The navigation lidar of a driverless truck stands on top of a sheet-metal box, nearly 1.9 m above the floor. It needs a roof against knocks and dust.

The box is 152 wide and 184 deep. The lidar is 104 in diameter and 56 high, and its axis is 12 ahead of the box's middle. It looks out through a band from 16 to 46 above the box. It must see at least 240 degrees, centred straight ahead; the rear sector faces the truck's own load and may be closed.

The box's rear wall has two M4 threads, 45 either side of the middle and 27 below its top. The whole truck must pass under 2.2 m, which leaves you about 340 above the box. 300 a year.

Since the rear may be closed, the roof can stand on that side alone, with no posts in the lidar's view. I fold it from one piece of 2 mm DC01.

The top is 152 x 186, with a 20 mm lip at the front and sides for stiffness. It lies 80 above the box, so the lip ends 60 above it: 4 over the lidar and 14 over its viewing band.

The rear wall runs down past the box's top and laps its back by about 40, where two 4.5 mm holes take the M4 screws. A flat wall would let the roof nod. So the sides also come down beside it, as cheeks 30 deep that end just above the box and make the wall a channel. Radius 8 eases their corners into the lip.

Folding leaves a slit of 0.3 between each cheek and the wall. Left open, it would let the wall bend as a flat sheet over the 100 or so from the top to the screws. So I have both slits closed with a TIG weld, 73 long, down to the cheeks' ends. Only the last 28 above the screws stay flat.

Seen from the lidar, the cheeks' edges lie 45 degrees either side of straight back. That closes 90 degrees and leaves 270 open.

The part in CadQuery (millimetres):

```python
"""Lidar roof."""

import cadquery as cq

SIDES = (-1, 1)
CLEAR = {3: 3.4, 4: 4.5, 5: 5.5, 6: 6.6, 8: 9, 10: 11, 12: 13.5}
HEAD_W = 152
HEAD_D = 184
HEAD_TOP = 1852
HEAD_T = 2
ROOF_TOP, ROOF_LIP, ROOF_SCREWS = 1932, 20, [(s * 45, 1825) for s in SIDES]


def channel(plane, width, height, t, length):
    """A bent U of sheet, open toward +z, centred along the plane's normal."""
    x, bend = width / 2, 2 * t
    return (
        cq.Workplane(plane)
        .moveTo(-x, height)
        .lineTo(-x, bend)
        .tangentArcPoint((bend, -bend))
        .lineTo(x - bend, 0)
        .tangentArcPoint((bend, bend))
        .lineTo(x, height)
        .lineTo(x - t, height)
        .lineTo(x - t, bend)
        .tangentArcPoint((-t, -t))
        .lineTo(bend - x, t)
        .tangentArcPoint((-t, t))
        .lineTo(t - x, height)
        .close()
        .extrude(length / 2, both=True)
    )


def tray(width, depth, height, t):
    """A box folded from one sheet, open toward +z, bent at a radius of one thickness, with relieved corners."""
    x, y, bend = width / 2, depth / 2, 2 * t
    above_relief = cq.Workplane("XY", origin=(0, 0, bend + t))
    cheeks = (
        above_relief.pushPoints([(s * (x - t / 2), 0) for s in SIDES])
        .rect(t, depth)
        .extrude(height - bend - t)
    )
    walls = (
        above_relief.pushPoints([(0, s * (y - t / 2)) for s in SIDES])
        .rect(width - 2 * (t + 0.3), t)
        .extrude(height - bend - t)
    )
    return (
        channel("XZ", width, height, t, depth - 2 * bend)
        .union(channel("YZ", depth, height, t, width - 2 * bend))
        .union(cheeks)
        .union(walls)
    )


def make_lidar_roof():
    """Drawn upside down: z = 0 is the top's outer face, and z runs down toward the box. The rear is +y; y = 0 lies 1 behind the box's middle."""
    depth, gap = HEAD_D + HEAD_T, ROOF_TOP - HEAD_TOP
    opening = (
        cq.Workplane("YZ")
        .moveTo(-depth, ROOF_LIP)
        .lineTo(depth / 2 - 30 - 8, ROOF_LIP)
        .tangentArcPoint((8, 8))
        .lineTo(depth / 2 - 30, gap - 1)
        .lineTo(depth / 2 - HEAD_T, gap - 1)
        .lineTo(depth / 2 - HEAD_T, 2 * gap)
        .lineTo(-depth, 2 * gap)
        .close()
        .extrude(HEAD_W, both=True)
    )
    cheek_tops = (
        cq.Workplane("XY", origin=(0, 0, gap - 1))
        .pushPoints([(s * (HEAD_W - HEAD_T), depth / 2) for s in SIDES])
        .rect(HEAD_W, depth)
        .extrude(gap + 1)
    )
    # TIG weld that fills the slit between cheek and wall
    welds = (
        cq.Workplane("XY", origin=(0, 0, 3 * HEAD_T))
        .pushPoints([(s * (HEAD_W / 2 - HEAD_T), depth / 2 - HEAD_T / 2) for s in SIDES])
        .rect(2 * HEAD_T, HEAD_T)
        .extrude(gap - 1 - 3 * HEAD_T)
    )
    screws = (
        cq.Workplane("XZ", origin=(0, depth / 2, 0))
        .pushPoints([(x, ROOF_TOP - z) for x, z in ROOF_SCREWS])
        .circle(CLEAR[4] / 2)
        .extrude(HEAD_T)
    )
    return (
        tray(HEAD_W, depth, gap + 40, HEAD_T)
        .cut(opening)
        .cut(cheek_tops)
        .union(welds)
        .cut(screws)
    )


result = make_lidar_roof()
```
